Rear cover of a servo motor; it also carries the signal socket. Datum: joint face z = 0, rearward positive, and the shaft axis.
- Rear shield: spigot 75.96 mm across and 6 mm long, with an O-ring. Four M3 threads, 90° apart on a 107 mm circle, first at 59° from +x toward +y.
- Encoder inside: 48 mm across, ending at z = 39. Its lead loops round it out to radius 33.
- Socket, facing +y: 39 mm square flange centred at z = 23.5, underside 56.2 mm from the axis, M3 screws on a 31 mm square. Its back is 26 mm across, and its solder cups end 9 mm below the flange.
- The socket's 1.5 mm gasket must stop at 1.2 mm, and the flange must be earthed through the joint.
- Room: up to z = 72, within a 130 mm square.
- IP65; 20,000 a year.

One casting does for both lid and socket mount, which saves a joint to seal. It is A380, die cast, with a slide in the die for the socket's pocket.

- **Cup:** 82 mm across at the foot and 51 mm long, with walls of about 3 mm. The inside ends at z = 48, 9 mm clear of the encoder. Its walls lean 2.2° so that the core draws out.
- **Boss:** 42 mm wide, faced at 55 mm from the axis. The pocket runs from there into the cup, so socket, lead and plug pass through as one harness.
- **Collars:** four bare rings stand 1.2 mm above the boss. They set the gasket's squeeze and carry earth to the flange.
- **Socket threads:** 8 mm deep and blind, so they need no sealing.
- **Foot:** four lugs 8 mm high take the cover screws outside the O-ring.

The model, in build123d:

```python
"""Encoder cover."""

from math import cos, radians, sin, tan
from build123d import *

CORE_DRAFT = 2.2
STOCK = 0.5
LEAD_IN = 0.5
TAP_DRILL = {3: 2.5, 4: 3.3, 5: 4.2, 6: 5}
PITCH = {3: 0.5, 4: 0.7, 5: 0.8, 6: 1}
CLEAR = {3: 3.4, 5: 5.5}
FLANGE_T = 14
HOUSING_L = 102
REAR_T = 12
COVER_L = 51
REAR_Z = FLANGE_T + HOUSING_L
COVER_Z = REAR_Z + REAR_T
TIE_ANGLE = 59
COVER_SEAT = 76
SEAT_L = 6
COVER_D, COVER_OVER_FINS, COVER_WALL, COVER_EDGE = 82, 84, 3, 3
COVER_FOOT, COVER_FIN_L = 8, 39
COVER_FINS, BOSS_FIN, COVER_FIN_T, COVER_FLAT = (15.5, 21.5, 27.5), 25, 3, 21
LUG_CIRCLE, LUG_D = 107, 9
BOSS_TOP, BOSS_L = 55, 44
BOSS_POCKET_Y, BOSS_POCKET_DEEP = 58, 26
BOSS_THREAD = 8
SIGNAL_Z = 151.5
PEDESTAL = 42
POCKET = 35
POST_D = 8
SOCKET_HOLES = 31
STOP_D, STOP_H = 5.4, 1.2  # bare collars round the screws: they stop the gasket at 20% squeeze and carry the earth across it
FROM_BASE = (Align.CENTER, Align.CENTER, Align.MIN)
FROM_TOP = (Align.CENTER, Align.CENTER, Align.MAX)


def turned(point, angle):
    x, y, a = *point, radians(angle)
    return x * cos(a) - y * sin(a), x * sin(a) + y * cos(a)


def on_circle(diameter, count, start=0):
    return [turned((diameter / 2, 0), start + k * 360 / count) for k in range(count)]


LUGS = on_circle(LUG_CIRCLE, 4, TIE_ANGLE)
SOCKET_SCREWS = [(x * SOCKET_HOLES / 2, y * SOCKET_HOLES / 2) for x, y in ((1, 1), (-1, 1), (-1, -1), (1, -1))]
COVER_BORE = [(COVER_SEAT / 2 + LEAD_IN, 0), (COVER_SEAT / 2, 1), (COVER_SEAT / 2, SEAT_L + 0.3)]


def ring(points, blends=(), radius=1.2):
    """The solid that a (radius, z) outline sweeps about Z, with the corners numbered in blends rounded."""
    with BuildPart() as part:
        with BuildSketch(Plane.XZ) as outline:
            with BuildLine():
                Polyline(*points, close=True)
            make_face()
            if blends:
                fillet([outline.vertices().sort_by_distance((*points[k], 0))[0] for k in blends], radius)
        revolve(axis=Axis.Z)
    return part.part


def bore(contour):
    """What a boring bar takes out inside a contour."""
    (r, z), end = contour[0], contour[-1][1]
    out = z + (1 if z > end else -1)
    return ring([(0, out), (r, out), *contour, (0, end)])


def drill_depth(size, thread):
    return thread + 3 * PITCH[size]


def tapped(size, thread):
    """A blind tapped hole along -Z."""
    r, depth = TAP_DRILL[size] / 2, drill_depth(size, thread)
    return ring([(0, 0), (size / 2, 0), (size / 2, -thread), (r, -thread), (r, -depth), (0, -depth - r * tan(radians(20)))])


def socket_pocket(depth):
    """The drafted room under a socket, between four screw posts; it narrows toward Z = depth."""
    with BuildPart() as part:
        for z in (0, depth):
            lean = abs(z) * tan(radians(CORE_DRAFT))
            with BuildSketch(Plane.XY.offset(z)) as pocket:
                Rectangle(POCKET - 2 * lean, POCKET - 2 * lean)
                with GridLocations(SOCKET_HOLES + POST_D, SOCKET_HOLES + POST_D, 2, 2):
                    RectangleRounded(2 * (POST_D + lean), 2 * (POST_D + lean), POST_D / 2 - 0.5 + lean, mode=Mode.SUBTRACT)
                fillet([v for v in pocket.vertices() if max(abs(v.X), abs(v.Y)) > POCKET / 2 - lean - 0.01], 2.2 - lean)
        loft(ruled=True)
    return part.part


def side_plane(y, z):
    """A plane on the socket side: its X is the motor's, its Y points to the front."""
    return Plane((0, y, z), x_dir=(1, 0, 0), z_dir=(0, 1, 0))


def cover_fins(fins):
    """Drafted ribs, as (place, width), on one side of the cover."""
    with BuildPart() as part:
        with BuildSketch(Plane.XY.offset(-STOCK)):
            for x, width in fins:
                with Locations((x, COVER_OVER_FINS / 2)):
                    RectangleRounded(width, 20, 1.2, align=(Align.CENTER, Align.MAX))
        extrude(amount=COVER_FIN_L + STOCK, taper=1)
    return part.part


def encoder_cover_casting():
    r, lean = COVER_D / 2, tan(radians(CORE_DRAFT))
    base = Plane.XY.offset(-STOCK)
    fins = [(hand * x, COVER_FIN_T) for x in COVER_FINS for hand in (1, -1)]
    with BuildPart() as part:
        add(ring([(0, -STOCK), (r, -STOCK), (r - COVER_L * lean, COVER_L), (0, COVER_L)], blends=(2,), radius=COVER_EDGE))
        # Fins and a flat on three sides, and a fin each side of the socket boss
        with PolarLocations(0, 3, 90, 270):
            add(cover_fins([(0, COVER_FLAT), *fins]))
        add(cover_fins([(BOSS_FIN, COVER_FIN_T), (-BOSS_FIN, COVER_FIN_T)]))
        # Foot with four screw lugs
        with BuildSketch(base):
            for angle in (0, 90):
                RectangleRounded(COVER_OVER_FINS + 0.4, 2 * COVER_FINS[-1] + COVER_FIN_T + 0.4, 1.2, rotation=angle)
            with PolarLocations(0, 4):
                with Locations((LUGS[0][0], LUGS[0][1] - LUG_D)):
                    SlotCenterToCenter(2 * LUG_D, LUG_D, rotation=90)
        extrude(amount=COVER_FOOT + STOCK, taper=1)
        # Socket boss
        with BuildSketch(base):
            RectangleRounded(PEDESTAL, BOSS_TOP + STOP_H + 1.1, 1.5, align=(Align.CENTER, Align.MIN))
        extrude(amount=BOSS_L + STOCK, taper=1)
        add(cover_room(), mode=Mode.SUBTRACT)
        with Locations(side_plane(BOSS_POCKET_Y, SIGNAL_Z - COVER_Z)):
            add(socket_pocket(-BOSS_POCKET_DEEP), mode=Mode.SUBTRACT)
    return part.part


def cover_room():
    # The encoder's room, and a pocket that thins the boss's front wall
    r, top = COVER_SEAT / 2 - 0.3, COVER_L - COVER_WALL
    with BuildPart() as part:
        add(ring([(0, -STOCK), (r, -STOCK), (r - top * tan(radians(CORE_DRAFT)), top), (0, top)], blends=(2,), radius=1.5))
        with BuildSketch(Plane.XY.offset(-STOCK)) as pocket:
            Rectangle(PEDESTAL - 2 * COVER_WALL, BOSS_TOP - COVER_WALL, align=(Align.CENTER, Align.MIN))
            Circle(COVER_D / 2, mode=Mode.SUBTRACT)
            fillet(pocket.vertices(), 1.5)
        extrude(amount=3.5, dir=(0, 0, 1), taper=5)
    return part.part


with BuildPart() as part:
    add(encoder_cover_casting())
    split(bisect_by=Plane.XY)
    add(bore(COVER_BORE), mode=Mode.SUBTRACT)
    with Locations(*[(x, y, COVER_FOOT) for x, y in LUGS]):
        Cylinder(CLEAR[3] / 2, COVER_FOOT, align=FROM_TOP, mode=Mode.SUBTRACT)
    with Locations(side_plane(BOSS_TOP, SIGNAL_Z - COVER_Z)):
        Box(COVER_L, COVER_L, 3, align=FROM_BASE, mode=Mode.SUBTRACT)
        with Locations(*[(x, y, STOP_H) for x, y in SOCKET_SCREWS]):
            Cylinder(STOP_D / 2, STOP_H, align=FROM_TOP)
            add(tapped(3, BOSS_THREAD), mode=Mode.SUBTRACT)

result = part.part
```
